- Conductor from a breaker's lower terminal to the busbar below it.
- Datum: the terminal's M8 screw, at the face of its pad.
- The pad lies in a recess 21 mm wide; the breaker's end face is 12 mm below the screw.
- The busbar is 20 mm high. Its back face is 34.5 mm in front of the pad, and its M8 bolt 65.5 mm below the terminal's screw.
- 160 A continuous, with at most 3 A/mm² between the joints; 15 kA peak in a fault.
- The next conductor runs alongside at 35 mm pitch, at another potential while the breaker is open.
- A shrink sleeve covers the middle; both joints stay bare.
- Inside a closed box, up to about 60 °C. 2,000 a year.

The two joints face the same way but lie 34.5 mm apart in depth, so a flat strip with one crank connects them. Half-hard copper, 20 × 4 mm, fits the recess and carries 160 / 80 = 2 A/mm².

Less its own thickness, the strip has to rise 30.5 mm. It does so over 28 mm of length. The first bend begins about 15 mm from the terminal's screw, 3 mm past the breaker's end face. The second ends 49 mm from it, so the whole 20 mm overlap with the busbar lies flat.

Laser cutting and two brake bends, with a 4 mm inside radius, need no special tool at this volume. Tin keeps the joints from oxidising. The 9 mm holes let both M8 joints find their place.

In a fault the neighbour pushes sideways with 2×10⁻⁷ × 15,000² × 65.5 / 35 = 84 N. That acts across the strip's 20 mm width and stresses it by only about 3 MPa.

The model, in CadQuery:

```python
"""Minus tail."""

import math

import cadquery as cq

CLEAR = {3: 3.4, 4: 4.5, 5: 5.5, 6: 6.6, 8: 9}  # clearance holes
RAIL_H = 7.5
BRACKET_H = 30
MINUS_ROW = 134
HOLDER_H = 82
CONTACT_Z = 25
BREAKER_ROW = 321.5
PAD_Y = 70.5
PAD_LEVEL = 24
BAR_W = 20
BAR_T = 4
LOW_BAR_ROW = MINUS_ROW + HOLDER_H / 2 + 0.5 + BAR_W / 2
COMB_LEVEL = BRACKET_H + RAIL_H + CONTACT_Z - BAR_T
TAIL_ROW = BREAKER_ROW - PAD_Y
RAMP_FROM = 18
RAMP_TO = 46

crank_from = RAMP_FROM
crank_to = RAMP_TO
row = LOW_BAR_ROW
beyond = BAR_W / 2
level = COMB_LEVEL - BAR_T

end = TAIL_ROW - row + beyond
rise = level - PAD_LEVEL
slope = math.atan2(rise, crank_to - crank_from)
miter = BAR_T / 2 * math.tan(slope / 2)
inner_r = BAR_T  # bent along a middle line of radius 1.5 * BAR_T
outer_r = 2 * BAR_T

# corners of the cranked section, as (y, z)
low_top = (-crank_from + miter, BAR_T)
low_bottom = (-crank_from - miter, 0)
high_top = (-crank_to + miter, rise + BAR_T)
high_bottom = (-crank_to - miter, rise)

bar = (
    cq.Workplane("YZ")
    .polyline([
        (BAR_W / 2, 0),
        (BAR_W / 2, BAR_T),
        low_top,
        high_top,
        (-end, rise + BAR_T),
        (-end, rise),
        high_bottom,
        low_bottom,
    ])
    .close()
    .extrude(BAR_W / 2, both=True)
)

for (y, z), radius in [
    (low_top, inner_r),
    (low_bottom, outer_r),
    (high_top, outer_r),
    (high_bottom, inner_r),
]:
    bar = bar.edges("|X").edges(cq.selectors.NearestToPointSelector((0, y, z))).fillet(radius)

holes = (
    cq.Workplane("XY")
    .pushPoints([(0, 0), (0, row - TAIL_ROW)])
    .circle(CLEAR[8] / 2)
    .extrude(level)
)

result = bar.cut(holes)
```
